Each motor pod of a drone houses a speed controller. The pod is open below, and this part closes it, carries the controller and gets rid of its heat in the propeller's downwash.
- Datum: the motor's axis, x pointing outward along the arm, mm.
- Pod: 84 outside, with a room of 81 diameter inside its lower edge.
- Pod threads: M3, 37 from the axis, at 0°, 120° and 240°.
- Controller: 52 × 34 × 9, 32 g, with a flat metal base and M3 threads at (−13, 0) and (23, 0).
- The arm climbs by 4° toward the motor, so the pod's inner side is its lowest.
- Rain that enters the pod must leave by itself.
- Mass at the arm's end brings vibration and costs flight time.
- 400 a year.

Heat has to go from the controller's base into moving air by the shortest way, so the controller is screwed flat onto a thin aluminium disc whose other side lies in the downwash.

The disc is laser-cut from 1 mm 5052-H32. It weighs 14.5 g (5.4 cm³ × 2.7); twice the thickness would add 58 g to the aircraft, at the ends of its arms. Three screws at the rim and a 32 g controller don't ask for more.

At 83 mm diameter it overlaps the pod's edge by 1 mm and stays 0.5 mm inside the pod's outline. All five screw holes are 3.4 mm.

Two 3 mm drains lie at x −37, y ±11. That is the lowest side, and just inside the wall of the room, so little water can stand. The controller's temperature in hot air is still to be measured.

The part in CadQuery (millimetres):

```python
"""Cooling plate."""

import math
import cadquery as cq

SIDES = (1, -1)
CLEAR = {2.5: 2.9, 3: 3.4, 4: 4.5, 5: 5.5}  # clearance holes
DRAIN_D = 3
COOLER_D = 83
COOLER_T = 1
COOLER_SCREW_R = 37
COOLER_DRAINS = [(-37, s * 11) for s in SIDES]  # at the pod's lowest side
ESC_SCREWS = [(-13, 0), (23, 0)]


def ring_of(radius, count, start=0):
    turns = [math.radians(start + 360 * i / count) for i in range(count)]
    return [(radius * math.cos(a), radius * math.sin(a)) for a in turns]


COOLER_SCREWS = ring_of(COOLER_SCREW_R, 3)

result = (
    cq.Workplane("XY")
    .circle(COOLER_D / 2)
    .pushPoints(COOLER_SCREWS + ESC_SCREWS)
    .circle(CLEAR[3] / 2)
    .pushPoints(COOLER_DRAINS)
    .circle(DRAIN_D / 2)
    .extrude(COOLER_T)
)
```
